- Carries the GPS receiver behind the tail of a quadcopter, away from the metal plates, with a clear view of the sky in forward flight (about 30 degrees nose down).
- Datum: x to the nose, y left, z up from the ground.
- Standoffs to hold on to: hexagons, 5 mm across flats, at (-76.3, ±16.1), free from the plate's top at z = 16 to z = 27.
- Rear plate: ends at about x = -80.
- GPS: 18 x 18 mm, 11.5 mm high, 8 g. The top 4 mm is a 15 mm square antenna. It is held by double-sided tape. A plug 8 mm wide enters low on the side that faces the nose.
- The mount must stay above the ground in a level landing.
- Load: 0.7 N at full thrust, and hard landings.
- 400 a year.

In forward flight the nose drops about 30 degrees. I slope the tray 30 degrees down to the rear, so the antenna lies level just when the aircraft is travelling.

The tray is 23 x 22 mm outside with an 18.6 mm square pocket, which leaves 0.3 mm a side round the GPS. The floor is 1.7 mm thick and takes the tape. The rim ends 5.2 mm below the antenna's face, so no wall stands beside the 4 mm patch. The side walls are 1.8 mm lower still along their middle. A 9 mm gap in the front wall lets the plug in.

Two legs, 4.6 mm high, run forward along the plate's level to collars on the standoffs. The collars are 5 mm high and drilled to 5.6 mm, so the hexagons' corners bite into them and hold without screws.

At its lowest corner the tray stays about 3 mm above the ground. The sloping pocket and the legs come out in one piece when printed from nylon powder.

The model, in build123d:

```python
"""GPS mount."""

import math
from build123d import *

PLATE_T = 2.5
ARM_T = 5.5
ARM_Z = 8                                   # height of the skids
DECK_Z = ARM_Z + ARM_T                      # rear lower plate, on the arms
DECK_TOP = DECK_Z + PLATE_T
TAIL_POST = (-76.3, 16.1)
COLLAR_D, COLLAR_BORE = 8.4, 5.6            # drilled; the standoff's six edges bite into it
GPS_COLLAR_H = 5
GPS_AT, GPS_SLOPE = (-104.9, 20.6), 30      # the middle of the patch's face
GPS_SIZE = 18
GPS_H = 11.5
GPS_TRAY = (23, 22)
GPS_TRAY_TOP = -5.2
GPS_TRAY_FLOOR = 1.7
UP = (Align.CENTER, Align.CENTER, Align.MIN)


def outline(corners):
    """A closed outline through (x, y, radius) corners, each rounded by its own radius."""
    ends = []
    for before, here, after in zip(corners[-1:] + corners[:-1], corners, corners[1:] + corners[:1]):
        p, r = Vector(here[:2]), here[2]
        a, b = (Vector(before[:2]) - p).normalized(), (Vector(after[:2]) - p).normalized()
        half = math.radians(a.get_angle(b)) / 2
        ends.append((p + a * (r / math.tan(half)), p + (a + b).normalized() * (r / math.sin(half) - r), p + b * (r / math.tan(half))) if r else (p, p, p))
    edges = []
    for (start, middle, end), following in zip(ends, ends[1:] + ends[:1]):
        if (end - start).length > 1e-6:
            edges.append(Edge.make_three_point_arc(start, middle, end))
        edges.append(Edge.make_line(end, following[0]))
    face = Face(Wire(edges))
    return face if face.normal_at().Z > 0 else -face


def flipped(corners):
    return [(x, -y, *rest) for x, y, *rest in corners]


def pairs(*points):
    return [*points, *flipped(points)]


def from_above(points, z):
    return [Pos(x, y, z) for x, y in points]


def polar(r, degrees):
    return r * math.cos(math.radians(degrees)), r * math.sin(math.radians(degrees))


def post_collars(points, z, height):
    """Collars that grip hexagon standoffs."""
    with Locations(*from_above(points, z)):
        Cylinder(COLLAR_D / 2, height, align=UP)
        Hole(COLLAR_BORE / 2)


GPS_PLANE = Plane(origin=(GPS_AT[0], 0, GPS_AT[1]), x_dir=(polar(1, GPS_SLOPE)[0], 0, polar(1, GPS_SLOPE)[1]), z_dir=(-polar(1, GPS_SLOPE)[1], 0, polar(1, GPS_SLOPE)[0]))

length, width = GPS_TRAY
leg = [(-91.5, width / 2, 0), (-85, width / 2, 6), (TAIL_POST[0] - 3, TAIL_POST[1] + 2.6, 0), (TAIL_POST[0] + 1, TAIL_POST[1] - 3.5, 0), (-83, 4.8, 4), (-91.5, 4.8, 0)]
with BuildPart() as mount:
    with BuildSketch(GPS_PLANE.offset(GPS_TRAY_TOP)):
        Rectangle(length, width)
    extrude(amount=-GPS_H - GPS_TRAY_FLOOR - GPS_TRAY_TOP)
    with BuildSketch(Plane.XY.offset(DECK_TOP)):
        add([outline(leg), outline(flipped(leg))])
    extrude(amount=GPS_COLLAR_H - 0.4)
    post_collars(pairs(TAIL_POST), DECK_TOP, GPS_COLLAR_H)
    with BuildSketch(GPS_PLANE):
        Rectangle(GPS_SIZE + 0.6, GPS_SIZE + 0.6)
        with Locations((length / 2, 0)):      # way for the plug
            Rectangle(8, 9)
    extrude(amount=-GPS_H, mode=Mode.SUBTRACT)
    with BuildSketch(GPS_PLANE):
        Rectangle(GPS_SIZE - 2, width)
    extrude(amount=GPS_TRAY_TOP - 1.8, mode=Mode.SUBTRACT)

result = mount.part
```
